All leads of a robot arm enter through a junction housing on the front of its base. Heights are above the deck; x is from the middle.

1. Its flat back meets the base, which has four M8 threads at x ±90, heights 25 and 100.
2. Leads leave backward through a tunnel 140 wide, heights 30 to 85. A rubber clamp, 160.8 x 75.8 x 10 mm, surrounds them there and must be squeezed by 2 mm.
3. A removable front plate carries three connectors of 45 x 115 mm side by side and four round ones below. They reach 7 mm inside.
4. Two gasketed lids, 150 x 66 mm, sit on top at x ±96, midway between front and back, their M5 screws 137 mm apart. Each covers a circuit board, and a lead comes up from the housing to a plug on its underside: at x -62 in mid-depth, and at x 96, 14 mm further forward. The board at x -96 stands on four M3 screws, 100 x 34 mm apart, about the lid's middle; the other hangs in its lid.
5. A monitor's M6 stud stands between the lids.
6. An earth terminal is needed inside.
7. A 1.5 mm cover lies on the deck.

Make 40 a year.

Threads on three sides and flat gasket faces favour one solid piece. At 40 a year I mill it from 6061-T6, open to the front, rather than weld a box and machine it afterwards.

It is 372 wide, 184 high and 80 deep, and starts 3 mm above the deck. The room inside is 68 deep, which leaves 61 behind the connectors for bending leads.

Walls are 12 mm. Ten M5 threads for the front plate run down the middle of the rim, 6 mm from its edge, and the roof gives full threads to lids, board and monitor. Two 20 mm holes pass the lids' leads.

A recess in the back is 8 mm deep, so bolting the box up squeezes the 10 mm clamp by 2. It ends 5.5 mm short of the M8 holes. Inner corners have a 12 mm radius, for a stout cutter at that depth.

CAD program (build123d, mm):

```python
"""Connector box."""

from dataclasses import dataclass
from build123d import *

DOWN = (Align.CENTER, Align.CENTER, Align.MAX)
CUT = Mode.SUBTRACT
PITCH = {3: 0.5, 4: 0.7, 5: 0.8, 6: 1, 8: 1.25, 10: 1.5, 12: 1.75, 16: 2, 24: 3}
CLEAR = {3: 3.4, 4: 4.5, 5: 5.5, 6: 6.6, 8: 9, 10: 11, 12: 13.5, 16: 18}


def corners(x, y, centre=(0, 0)):
    return [(centre[0] + i * x, centre[1] + j * y) for i, j in ((1, 1), (-1, 1), (-1, -1), (1, -1))]


def top(z):
    return Plane.XY.offset(z)


def front(y):
    return Plane.XZ.offset(-y)


@dataclass
class Holes:
    """A pattern of holes that enter the plane `on` from above it."""

    on: Plane
    at: list
    d: float
    depth: float
    kind: str = "plain"  # plain, reamed or tapped
    through: bool = True
    sink: tuple = (0, 0)  # counterbore: diameter, depth
    pitch: float = 0

    def seats(self, lift=0):
        return [self.on.location * Pos(x, y, lift - self.sink[1]) for x, y in self.at]


def tapped(on, at, d, depth, through=False, pitch=0, sink=(0, 0)):
    return Holes(on, at, d, depth, "tapped", through, sink, pitch or PITCH[d])


def clear(on, at, d, depth, sink=(0, 0)):
    return Holes(on, at, CLEAR[d], depth, sink=sink)


STUB_Y = -250
TUNNEL = (140, 30, 85)
STUB_POINTS = corners(90, 37.5, (0, 62.5))
BOX_W = 372
BOX_Y = (-330, STUB_Y)
BOX_Z = (3, 187)
BOX_WALL = 12
CLAMP_RECESS = (160, 75, 8)
BOX_MID = sum(BOX_Z) / 2
BOX_POINTS = [(x, BOX_MID + z) for x in (-172, -60, 60, 172) for z in (86, -86)] + [(-180, BOX_MID), (180, BOX_MID)]
CAP_X = (-96, 96)
CAP_Y = sum(BOX_Y) / 2
CAP_POINTS = [(-68.5, 0), (68.5, 0)]


@dataclass(frozen=True)
class Card:
    """A circuit board under a cap"""

    at: tuple  # its middle, on the box
    size: tuple
    screws: list
    plug: tuple  # on its underside

    def on_box(self, points):
        return [(self.at[0] + x, self.at[1] + y) for x, y in points]


BATTERY_CARD = Card((CAP_X[0], CAP_Y), (110, 44), corners(50, 17), (34, 0))
BRAKE_CARD = Card((CAP_X[1], CAP_Y - 11), (110, 28), corners(50, 9), (0, -3))
CARDS = [BATTERY_CARD, BRAKE_CARD]
BOX_BACK_HOLES = clear(front(STUB_Y - BOX_WALL), STUB_POINTS, 8, BOX_WALL)
BOX_FRONT_HOLES = tapped(front(BOX_Y[0]), BOX_POINTS, 5, 10)
BOX_TOP_HOLES = [tapped(top(BOX_Z[1]), points, d, BOX_WALL + 1, True) for points, d in (([(x + u, CAP_Y + v) for x in CAP_X for u, v in CAP_POINTS], 5), (BATTERY_CARD.on_box(BATTERY_CARD.screws), 3))]
BOX_LEAD_HOLES = Holes(top(BOX_Z[1]), [p for c in CARDS for p in c.on_box([c.plug])], 20, BOX_WALL)
BOX_EARTH = tapped(front(STUB_Y - BOX_WALL), [(-140, 40)], 6, BOX_WALL, True)
MONITOR_HOLE = tapped(top(BOX_Z[1]), [(0, CAP_Y - 10)], 6, BOX_WALL, True)


def outline(points, on=Plane.XY):
    """A face through the points; a point with a third entry lies on an arc between its neighbours."""
    edges, k = [], 0
    while k < len(points):
        a, b = points[k], points[(k + 1) % len(points)]
        if len(b) > 2:
            edges.append(Edge.make_three_point_arc(a[:2], b[:2], points[(k + 2) % len(points)][:2]))
        else:
            edges.append(Edge.make_line(a[:2], b[:2]))
        k += len(b) - 1
    face = Face(Wire(edges))
    return on * (face if face.normal_at().Z > 0 else -face)


def rounded(points, radius, on=Plane.XY):
    face = outline(points)
    return on * face.fillet_2d(radius, face.vertices())


def drill(*patterns):
    """Cuts hole patterns. Threads are plain at their major diameter; blind ones are drilled three pitches deeper."""
    for h in patterns:
        steps = [(h.d, h.depth)] + [h.sink] * bool(h.sink[0])
        if h.kind == "tapped" and not h.through:
            steps.append((round(h.d - h.pitch, 1), h.depth + 3 * h.pitch))
        for d, depth in steps:
            with Locations(*[h.on.location * Pos(*p) for p in h.at]):
                Cylinder(d / 2, depth, align=DOWN, mode=CUT)


def box_outline(inset, radius, y):
    return rounded(corners(BOX_W / 2 - inset, (BOX_Z[1] - BOX_Z[0]) / 2 - inset, (0, BOX_MID)), radius, front(y))


TUNNEL_Z = sum(TUNNEL[1:]) / 2
BOX_MOUTH = corners(TUNNEL[0] / 2, (TUNNEL[2] - TUNNEL[1]) / 2, (0, TUNNEL_Z))
BOX_RECESS = corners(CLAMP_RECESS[0] / 2, CLAMP_RECESS[1] / 2, (0, TUNNEL_Z))

with BuildPart() as box:
    extrude(box_outline(0, 8, BOX_Y[1]), BOX_Y[1] - BOX_Y[0])
    extrude(box_outline(BOX_WALL, 12, BOX_Y[1] - BOX_WALL), 100, mode=CUT)
    extrude(rounded(BOX_MOUTH, 12, front(BOX_Y[1])), BOX_WALL, mode=CUT)
    extrude(rounded(BOX_RECESS, 12, front(BOX_Y[1])), CLAMP_RECESS[2], mode=CUT)
    drill(BOX_BACK_HOLES, BOX_FRONT_HOLES, *BOX_TOP_HOLES, BOX_LEAD_HOLES, BOX_EARTH, MONITOR_HOLE)

result = box.part
```
